- Job: end stop for the swing of a heavy robot's turret. It stands on the fixed base and carries two bought buffers.
- Datum: centre of its seat, a flat 67 × 83 mm on the iron base; x points to the turning axis, 272 mm away, z up. The base can be drilled 33 mm deep, but beyond x = -18, away from the axis, its iron is only 19 mm thick.
- A 30 mm pin under the turret sweeps past at 288 mm radius, from z = 28 to 88. At the end of working travel its flank is 59.6 mm either side of the middle plane; it must meet a buffer just after that.
- Buffers: Ø50 × 16 mm, M10 stud 10 mm long.
- Load: 34 kN along y, from either side, at the drive's peak torque. In a runaway at full speed the pin, of 42CrMo4, bends and takes up the blow, at about 109 kN; only pin and buffer are renewed after that.
- At zero, an 8 mm setting pin drops through a turret lug at x = 22, y = 0, whose underside is at z = 95. It must find a hole here.
- Oily, dusty shop; 300 a year.

The pin's flank stands at 59.6 mm when travel ends. With 16 mm of buffer on each side, a block 80 mm wide puts the buffer faces at 56 mm, so they are met 3.6 mm later. The buffers screw in at 57 mm height, level with the pin's exposed length.

The 34 kN goes into the base through two Ø16 dowels, at 34,000 / (2 × 201) = 85 MPa. Both holes are round and held to 0.02 mm in place, because both dowels must share the blow. Tipping is 34 kN × 57 mm = 1.9 kNm. Over half the width, 40 mm, that asks for 48 kN of clamping, which two M16 screws exceed easily. Their heads are sunk 17 mm.

In a runaway the pin, with a yield of 750 MPa and a lever of 31 mm from the turret to the buffer's middle, bends at 750 × 30³ / 6 / 31 = 109 kN. The dowels then see 109,000 / (2 × 201) = 271 MPa, so they must be hardened ones, ISO 8734; soft ones could give way. Tipping asks for 109 × 57 / 40 = 155 kN, and two M16 screws of class 12.9 clamp with about 260 kN.

The shape is a plain 64 × 80 × 82 mm block, so C45 flat bar, faced, drilled, reamed and tapped, needs no casting pattern. The reamed 8 mm setting hole is 16 mm deep. Tumbling breaks the edges before painting.

The part in build123d (millimetres):

```python
"""Stop block."""

from typing import NamedTuple
from build123d import *

PITCH = {3: 0.5, 4: 0.7, 5: 0.8, 6: 1, 8: 1.25, 10: 1.5, 12: 1.75, 16: 2, 20: 2.5, 24: 3}
CLEARANCE = {3: 3.4, 4: 4.5, 5: 5.5, 6: 6.6, 8: 9, 10: 11, 12: 13.5, 16: 17.5, 20: 22, 24: 25}
COUNTERBORE = {5: 10, 6: 11, 8: 15, 10: 18, 12: 20, 16: 26}
SLIP = 0.03
MASTER_PIN = 8
WAYS = {"+Z": ((0, 0, 1), (1, 0, 0)), "-Z": ((0, 0, -1), (1, 0, 0)), "+Y": ((0, 1, 0), (1, 0, 0)),
        "-Y": ((0, -1, 0), (1, 0, 0)), "+X": ((1, 0, 0), (0, 1, 0)), "-X": ((-1, 0, 0), (0, 1, 0))}
CUT = Mode.SUBTRACT


def toward(way, x=0, y=0, z=0):
    """A plane at that place whose normal points that way."""
    return Plane((x, y, z), x_dir=WAYS[way][1], z_dir=WAYS[way][0])


class Holes(NamedTuple):
    """Holes that go into a face. kind: plain (for a screw to pass), drilled, tapped or reamed; sink: the counterbore's depth."""
    face: Plane
    points: list
    size: float
    depth: float
    kind: str = "plain"
    through: bool = True
    sink: float = 0
    fine: float = 0  # the pitch, if it isn't coarse
    chamfer: float = 0  # on the mouth

    @property
    def pitch(self):
        return self.fine or PITCH[self.size]

    @property
    def drill(self):
        if self.kind == "tapped":
            return round(self.size - self.pitch + 0.001, 1)
        return CLEARANCE[self.size] if self.kind == "plain" else self.size

    @property
    def mouth(self):
        return COUNTERBORE[self.size] if self.sink else self.size if self.kind == "tapped" else self.drill

    @property
    def drill_depth(self):
        return self.depth + (0 if self.through else 2 * self.pitch if self.kind == "tapped" else 2)

    @property
    def places(self):
        return [self.face.location * Pos(x, y) for x, y in self.points]

    @property
    def heads(self):
        return [place * Pos(0, 0, -self.sink) for place in self.places]


def clear(face, points, size, depth, sink=0):
    return Holes(face, points, size, depth, sink=sink)


def tapped(face, points, size, depth, through=False, fine=0):
    return Holes(face, points, size, depth, "tapped", through, fine=fine)


def reamed(face, points, size, depth):
    return Holes(face, points, size, depth, "reamed", False)


def pin_hole(face, depth, through=False):
    return Holes(face, [(0, 0)], MASTER_PIN, depth, "reamed", through)


def top(z):
    return toward("+Z", z=z)


STOP_X = -272
STOP_BLOCK = (64, 80, 82)
STOP_BOLTS, STOP_DOWELS, J1_MASTER_X = [(14, -20), (14, 20)], [(-8, -20), (-8, 20)], -250
J1_BUFFER = (50, 16, 10)
STOP_BLOCK_HOLES = [clear(top(STOP_BLOCK[2]), STOP_BOLTS, 16, STOP_BLOCK[2], 17),
                    *[tapped(toward(way, -6, side * STOP_BLOCK[1] / 2, 57), [(0, 0)], J1_BUFFER[2], 15) for way, side in (("+Y", 1), ("-Y", -1))],
                    pin_hole(toward("+Z", J1_MASTER_X - STOP_X, 0, STOP_BLOCK[2]), 16), reamed(toward("-Z"), STOP_DOWELS, 16 + SLIP, 17)]


def outline(points, plane=Plane.XY):
    """A face through corners (u, v) or (u, v, radius)."""
    if sum(p[0] * q[1] - q[0] * p[1] for p, q in zip(points, [*points[1:], points[0]])) < 0:
        points = points[::-1]
    face = Face(Wire.make_polygon([(p[0], p[1]) for p in points]))
    for u, v, radius in (p for p in points if len(p) > 2):
        face = face.fillet_2d(radius, [face.vertices().sort_by_distance((u, v, 0))[0]])
    return face.moved(plane.location)


def drill(*patterns):
    cutters = []
    for holes in patterns:
        r, core, deep = (holes.size if holes.kind == "tapped" else holes.drill) / 2, holes.drill / 2, holes.drill_depth
        wide, c = holes.mouth / 2, holes.chamfer
        mouth = [(wide + c, 1), (wide + c, 0), (wide, -c)] if c else [(wide, 1)]
        mouth += [(wide, -holes.sink), (r, -holes.sink)] if holes.sink else []
        end = [(r, -deep - 2), (0, -deep - 2)] if holes.through else [(r, -holes.depth), (core, -holes.depth), (core, -deep), (0, -deep - 0.6 * core)]
        cutter = Solid.revolve(outline(list(dict.fromkeys([(0, 1), *mouth, *end])), Plane.XZ), 360, Axis.Z)
        cutters += [cutter.moved(place) for place in holes.places]
    if cutters:
        add(cutters, mode=CUT, clean=False)


with BuildPart() as block:
    Box(*STOP_BLOCK, align=(Align.CENTER, Align.CENTER, Align.MIN))
    drill(*STOP_BLOCK_HOLES)

result = block.part
```
